Each handrail on a firefighting robot is a steel tube, 28 mm outside with a 2.5 mm wall. Its front end butts against a 4 mm steel plate, and an M8 × 16 cap screw comes through that plate from the far side. The tube is hollow, so it needs an end that the screw can hold.

The end piece must:
- close the tube against water and stay in it for good;
- meet the plate with a flat face, square to the tube, no wider than the tube;
- carry a person's 1,000 N on the rail without working loose;
- take the same paint as the rail.

200 a year.

The piece is a stepped plug, turned from S235 bar so that it can be welded to the tube and painted with it.

Its shank is 22.7 across in the tube's 23 mm bore and 24 long, so it lines itself up before welding. The 1 mm chamfer helps it in. The head is as wide as the tube, 28, and 4 thick: it stops the plug at the right depth and puts the weld on the outside, where it also seals.

An M8 thread is cut 16 deep from the flat face. The screw passes the 4 mm plate and engages over 12 mm, one and a half diameters, which is ample in mild steel. The hole is blind, so no water enters the rail along the screw.

The part in CadQuery (millimetres):

```python
"""Rail plug."""

import cadquery as cq

PITCH = {3: 0.5, 4: 0.7, 5: 0.8, 6: 1, 8: 1.25, 10: 1.5, 12: 1.75, 16: 2}
TUBE_D = 28
TUBE_WALL = 2.5
PLUG_L = 24
PLUG_HEAD = 4


def blind_thread(d, depth):
    """What tap drill and tap take out below z = 0."""
    core, deep = d - PITCH[d], depth + 3 * PITCH[d]
    return (
        cq.Workplane("XZ")
        .polyline([
            (0, 1),
            (d / 2, 1),
            (d / 2, -depth),
            (core / 2, -depth),
            (core / 2, -deep),
            (0, -deep - 0.3 * core),
        ])
        .close()
        .revolve(360, (0, 0), (0, 1))
    )


def make_rail_plug():
    bore = TUBE_D - 2 * TUBE_WALL - 0.3
    plug = cq.Workplane("XY").circle(bore / 2).extrude(-PLUG_L).faces("<Z").edges().chamfer(1)
    head = cq.Workplane("XY").circle(TUBE_D / 2).extrude(PLUG_HEAD).faces(">Z").edges().chamfer(0.5)
    return plug.union(head).cut(blind_thread(8, 16).translate((0, 0, PLUG_HEAD)))


result = make_rail_plug()
```
